Twelve lengths of hose join into one suction line for a pool cleaner. Each length needs a socket at its front end.

- Mating spigot: 38 mm at the root, tapering 2.5 degrees a side over 41 mm. Of this, 34 mm enter the socket when the two first grip.
- Hose: spiral-wound polyethylene, bore 38 mm, 43 mm over ribs that come every 5 mm. The socket must stay on it for good and not leak air.
- Joints are pushed together and pulled apart by hand. Joined, they hold at least 50 N.
- Sockets and spigots from different batches vary by up to 0.4 mm in diameter and must still fit.
- Chlorinated water, sun, and suction up to 0.8 bar.
- 600,000 a year.

At 600,000 a year I don't want a separate gluing step, so the cuff is moulded straight onto the hose. LDPE fuses with the polyethylene hose, and the melt fills the groove between three ribs. The soft wall also stretches a little, which a friction joint needs.

The seat copies the spigot's 2.5 degree taper, from 37.2 mm near the mouth to 34.3 mm at 34 mm depth, so it wedges over its whole length. It has no stop at the depth where it first grips. A hand can push the spigot further until it is tight, and 7 mm of travel takes up 0.6 mm of diameter, more than the batches differ. I expect a hold of about 100 N, to be tested.

The hose starts 14 mm behind the mouth, and the seat runs on inside it as a thin sleeve. Outside, the cuff is 47 mm across and 29 mm long. One core forms the whole seat, so no parting line crosses the seal.

CAD program (CadQuery, mm):

```python
"""Female cuff. Mouth at z = 0. Its seat is the 38 mm taper of sectional cleaner hose, and runs on inside the hose's end as far as the spigot reaches when it first grips."""

import math
import cadquery as cq

hose_r, hose_bore_r = 21.5, 19
rib_pitch, rib_flank = 5, 13
spigot_r, spigot_length, spigot_in, spigot_taper = 19, 41, 34, 2.5
cuff_r = 23.5
female_length = 29
ribs_start = 14
cuff_grip = 0.045  # a side


def lean_in(depth, angle):
    return depth * math.tan(math.radians(angle))


def taper_r(z):
    """The 38 mm taper of sectional cleaner hose, so far beyond the female cuff's mouth."""
    return spigot_r - lean_in(z + spigot_length - spigot_in, spigot_taper)


def hose_end(end_z, way, ribs):
    """The last ribs of a length of hose, lying straight: from its cut end at that height, up (1) or down (-1)."""
    root_r, halves = hose_r - lean_in(rib_pitch / 2, rib_flank), range(2 * ribs + 1)
    outside = [(hose_r if k % 2 else root_r, end_z + way * k * rib_pitch / 2) for k in halves]
    return (
        cq.Workplane("XZ")
        .polyline([(hose_bore_r, end_z), *outside, (hose_bore_r, outside[-1][1])])
        .close()
        .revolve(360, (0, 0, 0), (0, 1, 0))
    )


in_wall = hose_bore_r + 1
outside = [(cuff_r - 1.5, 0), (cuff_r, ribs_start - 3), (cuff_r - 0.2, female_length - 0.2), (in_wall, female_length - 0.1), (in_wall, spigot_in)]
seat = [(taper_r(z) - cuff_grip, z) for z in (spigot_in, 0.8)]
cuff = (
    cq.Workplane("XZ")
    .polyline([(taper_r(0) + 0.8, 0), *outside, *seat])
    .close()
    .revolve(360, (0, 0, 0), (0, 1, 0))
    .faces("<Z")
    .edges(cq.selectors.RadiusNthSelector(-1))
    .fillet(1)
    .cut(hose_end(ribs_start, 1, 5))
)

result = cuff
```
